We need the back and head of a toy beetle: red, see-through, and able to survive falls from a table. An infrared receiver under it must see 940 nm.

Heights are from the floor, x from mid-length towards the head.

- The chassis edge that it lands on rises by 0.70 mm per mm from the middle plane, from 9.18, but is never below 12.3.
- Screws of 1.4 x 4 mm come up at x 28.9 and −28.7. Their heads seat at 13.7 and 11.3, and the chassis surfaces above them are at 14.9 and 12.3.
- Inside are a board 12.8 wide with its top at 15.8, a cell 12 wide up to 21.8 (x −11 to 9.5), and the receiver up to 25.4 at x 5. Two eye LEDs on the board, at x 26.1 and 2.5 to each side of the middle, reach 17.3.
- A loose charging socket needs holding down at x 24.2, height 13.0. The board has a 1.5 mm slot there.

The whole toy may be 75 mm long and 35 high. Yearly need: 100,000.

Polycarbonate is clear and tough, and a red pigment can be chosen that passes 940 nm. It is injection moulded in a polished tool, with the parting along the rim.

Every cross-section of the back is widest at the rim, so the shell draws straight off its core. The wall is 1.15 mm, and 1.1 in the head. The ridge reaches 27.6 mm, which clears the receiver and stays well under 35. The overall length is 63 mm.

Two bosses 2.8 mm across, with 1.1 mm pilots, come down to the chassis at the nose and tail, and the screws cut their own thread. A 1 mm rib passes through the board's slot and ends just above the socket's sloping top, so closing the shell also secures the socket.

The head is a hood with flat cheeks and a blunt nose. Grooves 0.6 mm wide and 0.2 deep draw the wing cases and shield without a second piece or any printing.

The part in CadQuery (millimetres):

```python
"""Shell. x runs towards the head, and z up from the floor.

The chassis under it is a V, whose two halves rise to the sides at TILT. w is measured square to their slope, from the belly.
"""

import math
import cadquery as cq

TILT = 35
KEEL_Z = 1.0  # where the two belly planes would meet
RIM = 6.7  # w at which the shell sits
RIM_Z = 12.3  # round head and tail the rim is level
DRAFT = 1
SCREW_PILOT = 1.1
LEAD_IN = 0.2  # the chamfer at the mouth of a hole
SHORT_SCREW_L = 4
HEAD_SCREW = (28.9, 13.7)  # x and z of its seat; the head is sunk in the nose
TAIL_SCREW = (-28.7, 11.3)  # sunk too, out of the way of a finger on the switch
BOSS_D = 2.8
RIB = 1.0
SHELL_WALL = 1.15
SHELL_ARC = 68  # each section is an ellipse's arc of so many degrees to each side
SHELL_ROWS = [  # x, half width at the rim, height of the ridge
    (-31.2, 3.2, 14.2), (-30, 4.6, 16.0), (-28, 6.2, 18.3), (-26, 7.6, 20.2), (-22, 10.0, 23.0), (-18, 11.7, 24.8), (-14, 13.0, 26.1),
    (-10, 13.8, 26.9), (-6, 14.3, 27.4), (-2, 14.5, 27.6), (2, 14.4, 27.4), (6, 14.0, 26.9), (10, 13.3, 26.1), (14, 12.3, 25.1),
    (18, 11.0, 23.8), (22, 9.2, 21.9), (25, 7.4, 20.0), (28, 5.0, 17.4)]
HEAD_X = 26.9
HEAD_Z = 11.5
HEAD_R = 6.7
HEAD_H = 8.0
HEAD_WALL = 1.1
SNOUT = [(26.0, 11.1), (32.0, 2.1)]  # the line of a cheek at the rim, in x and y; its end is the corner of the nose
SNOUT_LEAN = 14
SNOUT_R = 2.0
NECK_X = (26.0, 27.6)  # between these the rim drops from the V to its level part
GROOVE_B = 0.6
GROOVE_DEPTH = 0.2
SPINE_GROOVE = (-29.5, -1.0)
PLATE_GROOVE = [(-1.0, 0), (-0.2, 2.0), (2.4, 4.0), (5.7, 5.6), (9.4, 6.5), (13.0, 7.0)]
SHIELD_GROOVE = [(15.5, 0), (14.7, 3.0), (13.8, 5.1), (13.0, 7.0), (12.6, 9.0), (12.7, 11.0), (13.1, 13.5)]
KEEPER_X = (23.3, 25.0)  # a rib between the eyes that holds the socket down
NOSE_PAD = (2.6, 14.9)  # half width and top of the seat for the shell's boss
SOCKET_H = 3.9
SOCKET_DIP = 35
SOCKET_PLACE = cq.Location((25.6, 0, 9.6), (0, SOCKET_DIP, 0))  # the middle of its mouth; the plug comes from its +x
SOCKET_PLAY = 0.05
FAR = 60


def vee_z(w, y):
    """The height of the V's plane w at y."""
    return KEEL_Z + (w + abs(y) * math.sin(math.radians(TILT))) / math.cos(math.radians(TILT))


def above_vee(w, flat=0.0):
    """All that lies above the V at w, and above the height flat."""
    half = (flat - vee_z(w, 0)) / math.tan(math.radians(TILT))
    trough = [(-half, flat), (half, flat)] if half > 0 else [(0, vee_z(w, 0))]
    sides = [(FAR, vee_z(w, FAR)), (FAR, 2 * FAR), (-FAR, 2 * FAR), (-FAR, vee_z(w, FAR))]
    return cq.Workplane("YZ").polyline(trough + sides).close().extrude(FAR, both=True)


def beside(curve, distance, steps):
    """Points along a curve in the xy plane, so far to its left."""
    up = cq.Vector(0, 0, 1)
    return [curve.positionAt(k / steps) + up.cross(curve.tangentAt(k / steps)) * distance for k in range(steps + 1)]


def shell_back(inset=0.0):
    """The beetle's back as one solid that reaches down past the rim; with inset, the same so much further in."""
    arc, sections = math.radians(SHELL_ARC), []
    for k, (x, half, ridge) in enumerate(SHELL_ROWS):
        before, after = SHELL_ROWS[max(k - 1, 0)], SHELL_ROWS[min(k + 1, len(SHELL_ROWS) - 1)]
        thick_y, thick_z = (inset * math.hypot(1, (after[i] - before[i]) / (after[0] - before[0])) for i in (1, 2))
        high = (ridge - max(vee_z(RIM, half), RIM_Z)) / (1 - math.cos(arc))
        turns = [math.radians(a) for a in range(-120, 121, 15)]
        points = [cq.Vector(x, (half / math.sin(arc) - thick_y) * math.sin(t), ridge - high + (high - thick_z) * math.cos(t)) for t in turns]
        sections.append(cq.Wire.assembleEdges([cq.Edge.makeSpline(points, parameters=turns), cq.Edge.makeLine(points[-1], points[0])]))
    return cq.Workplane(obj=cq.Solid.makeLoft(sections))


def shell_head(inset=0.0):
    """A hood with flat cheeks and a blunt nose."""
    (x0, y0), (x1, y1) = SNOUT
    cheek = math.atan2(x1 - x0, y0 - y1)
    lean = math.radians(SNOUT_LEAN)
    head = (
        cq.Workplane("XZ")
        .moveTo(HEAD_X, HEAD_Z)
        .lineTo(HEAD_X, HEAD_Z + HEAD_H - inset)
        .ellipseArc(HEAD_R - inset, HEAD_H - inset, 90, 180)
        .close()
        .revolve(360, (HEAD_X, 0), (HEAD_X, 1))
    )
    for y, turn in ((y1, cheek), (-y1, -cheek), (0, 0)):
        outward = cq.Vector(math.cos(lean) * math.cos(turn), math.cos(lean) * math.sin(turn), math.sin(lean))
        plane = cq.Plane(origin=(x1, y, RIM_Z), normal=outward)
        head = head.cut(cq.Workplane(plane).workplane(offset=-inset).rect(2 * FAR, 2 * FAR).extrude(FAR))
    return (
        head.edges()
        .filter(lambda e: e.positionAt(0.5).x > HEAD_X + 1 and e.positionAt(0.5).z > HEAD_Z + 0.1)
        .fillet(SNOUT_R - inset)
    )


def over_shell_rim():
    """All that lies above the shell's rim, which follows the V and is level round the head."""
    drop = (vee_z(RIM, HEAD_R) - RIM_Z) / (NECK_X[1] - NECK_X[0])
    return (
        cq.Workplane("XZ")
        .polyline([(NECK_X[1], RIM_Z), (FAR, RIM_Z), (FAR, FAR), (NECK_X[1] - (FAR - RIM_Z) / drop, FAR)])
        .close()
        .extrude(FAR, both=True)
        .union(above_vee(RIM, RIM_Z))
    )


def shell_skin():
    """The outside, with the grooves that mark wing cases, plate and shield."""
    grooves = (
        cq.Workplane("XY", origin=(sum(SPINE_GROOVE) / 2, 0, RIM_Z))
        .slot2D(SPINE_GROOVE[1] - SPINE_GROOVE[0] + GROOVE_B / 2, GROOVE_B)
        .extrude(FAR / 2)
    )
    for half in (PLATE_GROOVE, SHIELD_GROOVE):
        middle = cq.Edge.makeSpline([cq.Vector(x, -y, 0) for x, y in half[:0:-1]] + [cq.Vector(x, y, 0) for x, y in half])
        left, right = beside(middle, GROOVE_B / 2, 30), beside(middle, -GROOVE_B / 2, 30)
        grooves = grooves.union(
            cq.Workplane("XY", origin=(0, 0, RIM_Z))
            .spline(left)
            .lineTo(right[-1].x, right[-1].y)
            .spline(right[::-1])
            .close()
            .extrude(FAR / 2)
        )
    grooves = grooves.cut(shell_back(GROOVE_DEPTH))
    return shell_back().cut(grooves).union(shell_head())


def shell_room():
    """The inside, less the bosses for the head and tail screws and the rib over the socket."""
    spread = 2 * HEAD_H * math.tan(math.radians(DRAFT / 2))  # the rib is so much thicker at its root
    over_socket = (
        cq.Workplane(cq.Plane(SOCKET_PLACE))
        .workplane(offset=SOCKET_H / 2 + SOCKET_PLAY)
        .rect(2 * FAR, 2 * FAR)
        .extrude(FAR)
    )
    keeper = (
        cq.Workplane("XY", origin=(sum(KEEPER_X) / 2, 0, RIM_Z + HEAD_H))
        .rect(KEEPER_X[1] - KEEPER_X[0] + spread, RIB + spread)
        .extrude(-HEAD_H, taper=DRAFT / 2)
        .intersect(over_socket)
    )
    tail_wall = cq.Workplane("YZ", origin=(SHELL_ROWS[0][0] + SHELL_WALL, 0, 0)).rect(2 * FAR, 2 * FAR).extrude(-FAR)
    room = shell_back(SHELL_WALL).cut(tail_wall).union(shell_head(HEAD_WALL)).cut(keeper)
    for (x, screw_seat), seat in ((HEAD_SCREW, NOSE_PAD[1]), (TAIL_SCREW, RIM_Z)):
        foot = cq.Vector(x, 0, seat)
        room = (
            room.cut(cq.Solid.makeCone(BOSS_D / 2, BOSS_D / 2 + 0.1, 8, foot))
            .union(cq.Solid.makeCylinder(SCREW_PILOT / 2, screw_seat + SHORT_SCREW_L + 0.5 - seat, foot))
            .union(cq.Solid.makeCone(SCREW_PILOT / 2 + LEAD_IN, SCREW_PILOT / 2, LEAD_IN, foot))
        )
    return room


result = shell_skin().cut(shell_room()).intersect(over_shell_rim())
```
